Job: hold a hub motor's axle down in its suspension arm and keep it from turning. 240 a year, for an indoor robot.

Datum is the arm's flat top face, in line with the axle, whose centre lies 0.5 mm above it.
- The axle is 16 mm round and lies in a seat in the arm. Its flat faces up, 6.5 mm above the datum, and is 10.6 mm wide.
- The arm is 46 mm wide along the axle. The motor's collar bears on its outer side, so nothing may stand out there.
- The arm has four M6 threads, 26 mm apart along the axle and 28 mm across it. They take 9 N m.
- At full travel a 20 mm round buffer lands over the middle with 122 N, or three times that in a shock. It needs a flat face 19.5 mm above the datum.
- Motor torque peaks at 12 N m.
- The opening around the arm ends 30 mm behind the axle.

Clamping on the flat stops the axle without a key. Four M6 screws at 9 N m pull with about 30 kN. Across a flat 10.6 mm wide, that resists up to 30,000 × 5.3 = 159 N m, far above the motor's 12.

The cap is milled from 6061-T6. A groove 16.2 mm wide and 5 mm deep runs its full width and bears on the flat. It leaves 1.5 mm between cap and arm, so the screws always load the axle and never close on the arm first.

The buffer's landing height then sets the thickness at 18 mm, with 13 mm left over the groove. There it bends with 15,000 × 8.7 / (46 × 13² / 6) = 101 MPa, against 276.

In plan it is 46 × 48 mm: flush with the arm, and 6 mm short of the opening's end. The buffer lands on the plain top between the screw heads, 4 mm clear of them.

The model, in CadQuery:

```python
"""Axle cap. Presses on the axle's flat, and so takes the motor's torque.

The origin is the middle of its underside, 1.5 mm above the arm's top face; x runs along the axle.
AXLE_Z and SWING_TOP are heights above the floor.
"""

import cadquery as cq

CLEAR = {2: 2.4, 3: 3.4, 4: 4.5, 5: 5.5, 6: 6.6, 8: 9}  # clearance holes for screws
WHEEL_D = 165
AXLE_D = 16
AXLE_FLAT = 14
AXLE_Z = WHEEL_D / 2
SWING_W = 46
SWING_TOP = 82
CAP_L, CAP_T, CAP_R, CAP_GAP, CAP_BOLTS, CAP_SCREW = 48, 18, 5, 1.5, (26, 28), 6  # four M6 at 9 N m clamp with 30 kN, and bend the cap to 100 MPa and the arm to 135
CAP_RECESS = (AXLE_D + 0.2, AXLE_Z + AXLE_FLAT - AXLE_D / 2 - SWING_TOP - CAP_GAP)
STANDING = (True, True, False)


cap = (
    cq.Workplane("XY")
    .box(SWING_W, CAP_L, CAP_T, centered=STANDING)
    .edges("|Z")
    .fillet(CAP_R)
    .faces(">Z")
    .workplane(origin=(0, 0, CAP_T))
    .rarray(*CAP_BOLTS, 2, 2)
    .hole(CLEAR[CAP_SCREW])
    .cut(cq.Workplane("XY").box(SWING_W, *CAP_RECESS, centered=STANDING))
)

result = cap
```
